Please design the pinion on a toy's crankshaft. It takes the drive from the main gear and passes part of it on to a larger wheel beside it.

Distances are to the right of the toy's middle. The shaft is 2.5 mm in diameter and goes right through. It is knurled inside the pinion only, and has 0.15 mm of end play each way. The main gear has 55 teeth, module 0.5, 20°, profile shift −0.3, and lies between 2.85 and 3.65 mm, its axis 17.45 mm away. The pinion must turn 3⅔ times as fast. The wheel is 0.5 mm thick, lies between 4.95 and 5.45 mm and must turn with the pinion; its bore is yours to choose. The frame plate begins at 6.0 mm and must not be rubbed.

Torque is 20 N·mm at up to 80 rpm, lightly oiled. Yearly quantity is 200,000.

The speed ratio fixes 15 teeth. With a shift of +0.3 they match the gear's −0.3 at the given centres and aren't undercut, for which 0.12 would do. They are 2 mm long, 0.6 mm more than the gear on each side, so end play never uncovers the mesh. The load is small: 20/3.75 = 5.3 N on a tooth.

Zinc die-casting gives teeth, shoulder and wheel seat in one shot, and the metal is cast straight round the shaft, so there is no bore to finish or press.

An 8.8 mm shroud, 0.7 mm thick, closes the teeth and is the shoulder for the wheel. The wheel sits on a 3.9 mm square, which carries torque by its shape and narrows slightly so that the wheel goes on easily. Four lugs staked out of the square hold it. The square ends at 5.8 mm, 0.2 mm short of the plate. With the end play taken up, 0.05 mm is left.

The model, in CadQuery:

```python
"""Crank pinion. Cast round the crankshaft's knurl: teeth, a shroud, and the wheel's square, whose end rests on the frame plate only while the toy is put together.

z runs along the shaft from the toy's middle to its left, so distances to the right are negative here.
"""

import math
import cadquery as cq

MODULE, PRESSURE_ANGLE, SHIFT = 0.5, 20, 0.3
CRANK_PINION_TEETH = 15
PINION_BACKLASH = 0.03
PINION_TOPPING = 0.1
WHEEL_T = 0.5
CRANK_WHEEL_X = -5.45
STAKE = (0.7, 1.2, 0.3)
CRANK_SQUARE = 3.9
SEAT_R = 0.5
SEAT_DRAFT = 0.5
CRANK_PINION_L = 2
SHROUD = (8.8, 0.7)
CRANKSHAFT_D = 2.5
PLATE_T, PLATE_IN = 0.5, 6
PLATE_OUT = PLATE_IN + PLATE_T


def polar(r, degrees):
    return r * math.cos(math.radians(degrees)), r * math.sin(math.radians(degrees))


def tan(degrees):
    return math.tan(math.radians(degrees))


def gear_outline(plane, teeth, shift, backlash, topping=0):
    """Involute teeth, the first on +x."""
    pitch, alpha = MODULE * teeth / 2, math.radians(PRESSURE_ANGLE)
    base, root, tip = pitch * math.cos(alpha), pitch + MODULE * (shift - 1.25), pitch + MODULE * (shift + 1) - topping
    thickness = MODULE * (math.pi / 2 + 2 * shift * math.tan(alpha)) - backlash

    def half_angle(r):
        pressure = math.acos(min(base / r, 1))
        return math.degrees(thickness / (2 * pitch) + math.tan(alpha) - alpha - math.tan(pressure) + pressure)

    low, step = max(base, root), 360 / teeth
    middle = (low + tip) / 2
    outline = plane.moveTo(*polar(root, -half_angle(low)))
    for k in range(teeth):
        turn = k * step
        if root < base:
            outline = outline.lineTo(*polar(low, turn - half_angle(low)))
        outline = (
            outline
            .threePointArc(polar(middle, turn - half_angle(middle)), polar(tip, turn - half_angle(tip)))
            .threePointArc(polar(tip, turn), polar(tip, turn + half_angle(tip)))
            .threePointArc(polar(middle, turn + half_angle(middle)), polar(low, turn + half_angle(low)))
        )
        if root < base:
            outline = outline.lineTo(*polar(root, turn + half_angle(low)))
        outline = outline.threePointArc(polar(root, turn + step / 2), polar(root, turn + step - half_angle(low)))
    return outline.close()


def square_seat(size, start, end):
    """A wheel's seat, which narrows from its shoulder."""
    narrowed = size - 2 * abs(end - start) * tan(SEAT_DRAFT)
    wide = cq.Sketch().rect(size, size).vertices().fillet(SEAT_R)
    narrow = cq.Sketch().rect(narrowed, narrowed).vertices().fillet(SEAT_R)
    return (
        cq.Workplane("XY", origin=(0, 0, start))
        .placeSketch(wide, narrow.moved(cq.Location(cq.Vector(0, 0, end - start))))
        .loft(ruled=True)
    )


def stakes(size, face, side):
    """Four lugs, pushed out of the square's flats over that face of a wheel."""
    return (
        cq.Workplane("XY", origin=(0, 0, face + side * STAKE[2] / 2))
        .polarArray(size / 2, 0, 360, 4)
        .box(*STAKE)
    )


staked = True

shoulder = CRANK_WHEEL_X + WHEEL_T
shroud = cq.Workplane("XY", origin=(0, 0, shoulder)).circle(SHROUD[0] / 2).extrude(SHROUD[1], taper=3)
teeth = gear_outline(
    cq.Workplane("XY", origin=(0, 0, shoulder + SHROUD[1])),
    CRANK_PINION_TEETH, SHIFT, PINION_BACKLASH, PINION_TOPPING,
).extrude(CRANK_PINION_L)

pinion = shroud.union(teeth).union(square_seat(CRANK_SQUARE, shoulder, CRANK_WHEEL_X - STAKE[2] - 0.05))
if staked:
    pinion = pinion.union(stakes(CRANK_SQUARE, CRANK_WHEEL_X, -1))
pinion = pinion.cut(cq.Workplane("XY").cylinder(2 * PLATE_OUT, CRANKSHAFT_D / 2))

result = pinion
```
